This housing carries a robot vacuum's left swing arm and covers its wheel. Sizes are from the robot's centre and the floor. It stands on the chassis at 22 high, under a deck at 70.1. The chassis has four 2.9 mm holes for 2.6 mm screws: two 46.6 behind the centre, 116 and 141 out, and two 103.4 out, 18 and 64 ahead. The tyre, 66 mm across, spans 112 to 130 to the left, its axle 33 high.

The arm turns on a 4 mm cross pin, 60 ahead and 26.5 high, and drops by 25°. A 6 mm spring, 138 out and 66.5 high, pulls with 14 N from 26 behind the centre to the arm's 3 mm thick horn, which rises past the pin and whose front face is 60 ahead with the wheel up. The hood must stop it there, with up to 34 N on the wheel. The 24.4 mm motor points inward, 49 ahead and 44 high. A drop switch, 5.8 mm wide, hangs on two 2 mm pins, 146.4 out and 59.5 high. The pins are 6.5 apart, midway 0.3 ahead, on a line that rises forward at 10.5°. Yearly need: 30,000.

One ABS moulding does the work of cover, pivot bracket, spring anchor and stop. It is a box 48 mm wide and 112 long with 2 mm walls. Its crown at 69.3 mm leaves 1.5 mm over the tyre and 0.8 under the deck. Outboard of the wheel the roof drops to 63 mm, so the spring lies on top of it, hooked round a post.

The horn rises through a slot in that roof, and the slot's front end is the arm's stop. With 34 N at the axle, 60 mm from the pin, the stop takes (34 × 60 − 14 × 40)/35.5 = 42 N. On 3 by 2 mm that is 7 MPa, which ABS carries.

The inner wall is notched for the motor's swing, and two cheeks under the roof hold the switch. Slides from both sides form notch and pin holes. Four feet take screws from below.

The model, in CadQuery:

```python
"""Left wheel hood."""

import math
import cadquery as cq

SIDES = (1, -1)  # right, left
WALL = 2
DRAFT = 1
RIB_DRAFT = 0.6
ROOT_R = 1
PILOT = 2.05
BOSS = 6
KNURL_GRIP = 0.08
GLUE_PLAY = 0.04
PLATE_LOW = 19
PLATE_TOP = PLATE_LOW + 3
TYRE_D = 66
AXLE = (0, TYRE_D / 2)  # y, z
ARM_X = 131.5
ARM_RISE = 13
ARM_PIVOT = (60, 26.5)  # y, z
WHEEL_STAGES = [(0.8, 11, 40), (0.6, 12, 42), (0.5, 10, 46)]  # module, pinion, wheel, from the output to the motor
HOOD = (106, 154, -44, 68)
HOOD_ROOF, HOOD_CROWN = 63, 69.3
HOOD_SCREWS = [(116, -46.6), (141, -46.6), (103.4, 18), (103.4, 64)]
SPRING_X, SPRING_Z, SPRING_Y = 138, 66.5, (-26, 52)
SWITCH_X, SWITCH_AT, SWITCH_TILT = 146.4, (0.3, 59.5), 10.5  # y, z midway between its holes
SWITCH_SIZE = (12.8, 6.5, 5.8)
SWITCH_PITCH = 6.5


def polar(radius, angle, about=(0, 0)):
    return about[0] + radius * math.cos(math.radians(angle)), about[1] + radius * math.sin(math.radians(angle))


def band(workplane, a, b):
    """The outline of a band drawn tight round two circles (x, y, r)."""
    dx, dy = b[0] - a[0], b[1] - a[1]
    bearing = math.degrees(math.atan2(dy, dx))
    lean = math.degrees(math.acos((a[2] - b[2]) / math.hypot(dx, dy)))
    start = polar(a[2], bearing - lean, a)
    return (
        workplane.moveTo(*start)
        .lineTo(*polar(b[2], bearing - lean, b))
        .threePointArc(polar(b[2], bearing, b), polar(b[2], bearing + lean, b))
        .lineTo(*polar(a[2], bearing + lean, a))
        .threePointArc(polar(a[2], bearing + 180, a), start)
        .close()
    )


def block(x0, x1, y0, y1, z0, z1, radius=0, lean=0):
    """A block drawn from z0 to z1; it narrows by the draft angle as it goes."""
    sketch = cq.Sketch().rect(x1 - x0, y1 - y0)
    if radius:
        sketch = sketch.vertices().fillet(radius)
    return cq.Workplane("XY", origin=((x0 + x1) / 2, (y0 + y1) / 2, z0)).placeSketch(sketch).extrude(z1 - z0, taper=lean)


SWITCH_HOLES = [polar(way * SWITCH_PITCH / 2, SWITCH_TILT, SWITCH_AT) for way in SIDES]

GEAR_PIN = 2

MOTOR = polar(sum(module * (pinion + wheel) / 2 for module, pinion, wheel in WHEEL_STAGES), ARM_RISE, AXLE)  # y, z


def hood_skin(inset=0):
    x0, x1, y0, y1 = HOOD
    tall = block(x0 + inset, x1 - inset, y0 + inset, y1 - inset, PLATE_TOP - inset, HOOD_CROWN - 0.9 * inset, 6 - inset, DRAFT)
    step = ARM_X + 1.7 - inset
    front_view = [(100, 10), (160, 10), (160, HOOD_ROOF - inset), (step + 0.3, HOOD_ROOF - inset), (step, 75), (100, 75)]
    side_view = [(y0 - 5, 10), (y0 - 5, 40 - 1.4 * inset), (-19, HOOD_CROWN + 0.7 - 1.4 * inset), (15, HOOD_CROWN + 0.7 - inset), (34, HOOD_ROOF - inset), (y1 + 5, HOOD_ROOF - inset), (y1 + 5, 10)]
    return (
        tall.intersect(cq.Workplane("XZ").polyline(front_view).close().extrude(100, both=True))
        .intersect(cq.Workplane("YZ").polyline(side_view).close().extrude(200, both=True))
    )


SWITCH_PIN_X = SWITCH_X - 5


def motor_notch():
    """The notch's outline (y, z): room for the motor to swing, open at the bottom."""
    radius, low = 13.3, (41, 37.5)
    bearing = math.degrees(math.atan2(MOTOR[1] - low[1], MOTOR[0] - low[0]))
    left, right = low[0] - radius, low[0] + radius
    under = polar(radius, bearing - 90, low)
    return (
        cq.Workplane("YZ", origin=(80, 0, 0))
        .moveTo(left, 10)
        .lineTo(right, 10)
        .lineTo(right, under[1] + (right - under[0]) * math.tan(math.radians(bearing)))
        .lineTo(*polar(radius, bearing - 90, MOTOR))
        .threePointArc(polar(radius, bearing, MOTOR), polar(radius, bearing + 90, MOTOR))
        .lineTo(*polar(radius, bearing + 90, low))
        .threePointArc(polar(radius, (bearing + 270) / 2, low), (left, low[1]))
        .close()
    )


def hood_slides():
    """The inner ones form the motor's notch and one hole of the arm's pin, the outer ones the other holes."""
    pin = (4 - KNURL_GRIP) / 2
    inner = HOOD[0] + 3.4 - 80
    return [
        motor_notch().extrude(inner),
        cq.Workplane("YZ", origin=(80, 0, 0)).moveTo(*ARM_PIVOT).circle(pin).extrude(inner),
        cq.Workplane("YZ", origin=(HOOD[1] - 3.2, 0, 0)).moveTo(*ARM_PIVOT).circle(pin).extrude(30),
        cq.Workplane("YZ", origin=(SWITCH_PIN_X, 0, 0)).pushPoints(SWITCH_HOLES).circle((GEAR_PIN + GLUE_PLAY) / 2).extrude(40),
    ]


def wheel_hood():
    hood = hood_skin()
    for x, y in HOOD_SCREWS:
        inward = (x + 3, y) if x < HOOD[0] else (x, y + 3)
        foot = band(cq.Workplane("XY", origin=(0, 0, PLATE_TOP)), (x, y, BOSS / 2), (*inward, 2))
        hood = hood.union(foot.extrude(8, taper=DRAFT))
    # the spring hooks round this post
    hood = hood.union(block(SPRING_X - 1.5, SPRING_X + 1.5, SPRING_Y[0] - 4, SPRING_Y[0] + 0.15, 56, SPRING_Z + 3, 1, RIB_DRAFT))
    hood = hood.cut(hood_skin(WALL))

    mid_wall = hood_skin(WALL / 2).solids().val()

    def inside_corner(edge):
        """The sharp inside corners round the cavity's roof."""
        middle = edge.positionAt(0.5)
        x, y, z = middle.toTuple()
        if z < 43 or not mid_wall.isInside(middle):
            return False
        roof_step = 110 < x < 150 and -10 < y < 40 and z < HOOD_ROOF - 1
        crown_bend = 110 < x < 130 and -10 < y < 0
        return not (roof_step or crown_bend)

    hood = hood.edges().filter(inside_corner).fillet(ROOT_R)
    hood = hood.cut(cq.Workplane("XY", origin=(0, 0, PLATE_TOP)).pushPoints(HOOD_SCREWS).circle(PILOT / 2).extrude(8, taper=RIB_DRAFT))
    hood = hood.cut(block(SPRING_X - 3.7, SPRING_X + 3.7, SPRING_Y[0] + 8, ARM_PIVOT[0], HOOD_ROOF - WALL, HOOD_ROOF))
    # the drop switch hangs on two pins between these cheeks
    length, _, width = SWITCH_SIZE
    hood = hood.union(block(SWITCH_PIN_X, HOOD[1] - 1.5, SWITCH_AT[0] - length / 2, SWITCH_AT[0] + length / 2, HOOD_ROOF - WALL, SWITCH_AT[1] - 2.9, lean=RIB_DRAFT))
    across, along = (width + 0.3) / 2, (length + 2.6) / 2
    hood = hood.cut(block(SWITCH_X - across, SWITCH_X + across, SWITCH_AT[0] - along, SWITCH_AT[0] + along, HOOD_ROOF, SWITCH_AT[1] - 3.5, lean=RIB_DRAFT))
    for slide in hood_slides():
        hood = hood.cut(slide)
    return hood


result = wheel_hood().mirror("YZ")
```
